A light aerial blade under a drone lies folded in a slot and must swing down 90° when it is uncovered.
- Torque about the hinge: at least 20 N mm with the blade down, to hold it against the wind, and at most 100 N mm folded.
- It works round a plastic arbor of 9.3 mm diameter, inside a round pocket of 14.1 mm.
- Axial room is 6.7 mm, shared between the blade and the fixed wall.
- Each side has a straight groove, 1.2 mm wide and 11 mm long, tangent to a 12 mm circle. With the blade down the grooves are a quarter turn apart. Folding must wind the part tighter.
- It may stay folded for months in sea air.
- One per aircraft, 200 a year.

A torsion spring fits the ring-shaped pocket and needs no fixing beyond its legs. I wind it right-handed from 0.9 mm spring-hard 301 wire, for a mean diameter of 12 mm with the blade down.

With 5.25 turns the rate is 185,000 × 0.9⁴ / (10.8 × 12 × 5.25) = 178 N mm a turn. I preload it 55° with the blade down, which gives about 27 N mm. Folding adds 90° and brings it to about 72 N mm. The wire then sees 32 × 72 / (π × 0.9³), about 1,000 MPa. Hard-drawn 301 holds that, though months of storage should be tried.

The quarter turn puts the two straight 10 mm legs into their grooves. Wound to the shape in which it lies there with the blade down, the spring would have no preload and give 0 N mm, not the 20 needed. So I wind it with 55° less, 5 turns and 35°, on a mean diameter of 12 × 5.25 / 5.10 = 12.4 mm, and the program draws it in this free shape. It is turned 55° tighter as its legs go into the grooves. At 1.03 mm pitch the coil is 6.15 mm long, inside the 6.7 mm. Folded, its bore shrinks to about 10.5 mm and still clears the 9.3 mm arbor.

The part in build123d (millimetres):

```python
"""Hinge spring as wound, free of load: with the blade down it is turned 55 degrees tighter."""

import math
from build123d import *

# Wire, radius, pitch, turns and leg as it lies with the blade down, and the degrees that it is wound up by then
BLADE_CURL, BLADE_PRELOAD = (0.9, 6, 1, 5.25, 10), 55


def sin(degrees):
    return math.sin(math.radians(degrees))


def cos(degrees):
    return math.cos(math.radians(degrees))


def coil_ends(radius, pitch, turns, leg, hand):
    """Root, tip and heading of both straight legs of a coil that starts on +x and climbs along z."""
    ends = []
    for angle, way in ((0, -1), (360 * turns, 1)):
        root = Vector(radius * cos(angle), hand * radius * sin(angle), pitch * angle / 360)
        heading = Vector(-sin(angle), hand * cos(angle), 0)
        ends.append((root, root + heading * (way * leg), heading))
    return ends


def coil_turns(radius, pitch, turns, hand):
    """The coil's path, half a turn at a time."""
    halves = [min(0.5, turns - k / 2) for k in range(math.ceil(2 * turns))]
    return [Edge.make_helix(pitch, pitch * share, radius, lefthand=hand < 0).moved(Location((0, 0, pitch * k / 2), 180 * k)) for k, share in enumerate(halves)]


def torsion_spring(wire, radius, pitch, turns, leg, hand):
    (start, tip, heading), (end, far_tip, _) = coil_ends(radius, pitch, turns, leg, hand)
    with BuildPart() as spring:
        with BuildSketch(Plane(tip, z_dir=heading)):
            Circle(wire / 2)
        sweep(path=Wire([Edge.make_line(tip, start), *coil_turns(radius, pitch, turns, hand), Edge.make_line(end, far_tip)]))
    return spring.part


def unwound(curl, preload):
    """The same length of wire without its preload: fewer turns, and wider ones."""
    wire, radius, pitch, turns, leg = curl
    free_turns = turns - preload / 360
    growth = turns / free_turns
    return wire, radius * growth, pitch * growth, free_turns, leg


result = torsion_spring(*unwound(BLADE_CURL, BLADE_PRELOAD), 1)
```
